At the end of a plunger's 20 mm rod, a small connector passes up to 900 N, push or pull, to a flat steel shoe that slides above it. From the rod's axis, the shoe's underside lies 14 mm up, the edge of a plate 27 mm to one side and a sheet cover 39 mm down; the rod ends in an M12 thread 20 mm deep, does not turn, and travels 90 mm. The shoe's arm is 24 mm wide along the travel. Annual quantity is 180.

The force acts 14 mm below the shoe, so the connector bends where it joins: 900 N × 14 mm = 12.6 N m. A plate 32 mm wide and 12 mm thick sees 16 MPa there, and its thickness leaves 6 mm of the shoe's arm on each side for a weld. The weld can't fill that: the rod's end bears on the plate up to 10 mm above its axis, which leaves 4 mm under the shoe, or 3.25 mm with the hole's play taken up. So the fillets have 3 mm legs. Their 2.1 mm throats, 32 mm long and at least 12 mm apart, see 12.6 N m / (12 mm × 2.1 mm × 32 mm) = 16 MPa.

It is laser-cut from S355 and welded upright under the shoe. A plain 13.5 mm hole takes an M12 screw into the rod's end; the 1.5 mm of play lets rod and shoe find their own line before the screw is tightened. With 12 mm of plate, a 30 mm screw reaches 18 mm into the 20 mm thread.

The width keeps 11 mm clear of the neighbouring plate. The lower edge is 16 mm under the axis, with its corners rounded to 5 mm.

CAD program (build123d, mm):

```python
"""Shoe lug. About the plunger's rod, which runs along z; +y is up, toward the shoe."""

from build123d import *

CUT = Mode.SUBTRACT
PASS = {3: 3.4, 4: 4.5, 5: 5.5, 6: 6.6, 8: 9, 10: 11, 12: 13.5, 16: 17.5}  # clearance holes
PLATE_T = 15
LIFT_DECK_Z = 568
LIFT_DECK_TOP = LIFT_DECK_Z + PLATE_T
GUIDE_20 = dict(w=20, h=17.5, waist=14.6, screw=5, head=9.5, sink=8.5, top=30, gap=4.6, wide=63, body=42, flange=10, long=77.5, block=50.5, bx=40, by=53, thread=6, rows=(0,))
GUIDE_WIDE = dict(w=42, h=9.5, waist=39, screw=4, head=8, sink=4.5, top=16, gap=3.4, wide=60, body=59, flange=6, long=73.8, block=57, bx=35, by=45, thread=4, rows=(-11.5, 11.5))  # MGW15H
RAIL_SEAT = 2
CARRIAGE_SEAT = 1
SLIDE_Z = LIFT_DECK_TOP - RAIL_SEAT + GUIDE_20["top"] - CARRIAGE_SEAT
SLIDE_TOP = SLIDE_Z + PLATE_T
SIDE_LOCK_Z = SLIDE_TOP
SHOE_LUG_W = 32
SHOE_LUG_T = 12
SHOE_Z = SLIDE_TOP - RAIL_SEAT + GUIDE_WIDE["top"]


def circles(d, points):
    with Locations(*points):
        Circle(d / 2, mode=CUT)


def rectangle(x0, x1, y0, y1, r=0, mode=Mode.ADD):
    with Locations(((x0 + x1) / 2, (y0 + y1) / 2)):
        RectangleRounded(abs(x1 - x0), abs(y1 - y0), r, mode=mode) if r else Rectangle(abs(x1 - x0), abs(y1 - y0), mode=mode)


with BuildPart() as lug:
    with BuildSketch() as flat:
        rectangle(-SHOE_LUG_W / 2, SHOE_LUG_W / 2, -SHOE_LUG_W / 2, SHOE_Z - SIDE_LOCK_Z)
        fillet(flat.vertices().group_by(Axis.Y)[0], 5)
        circles(PASS[12], [(0, 0)])
    extrude(amount=SHOE_LUG_T / 2, both=True)

result = lug.part
```
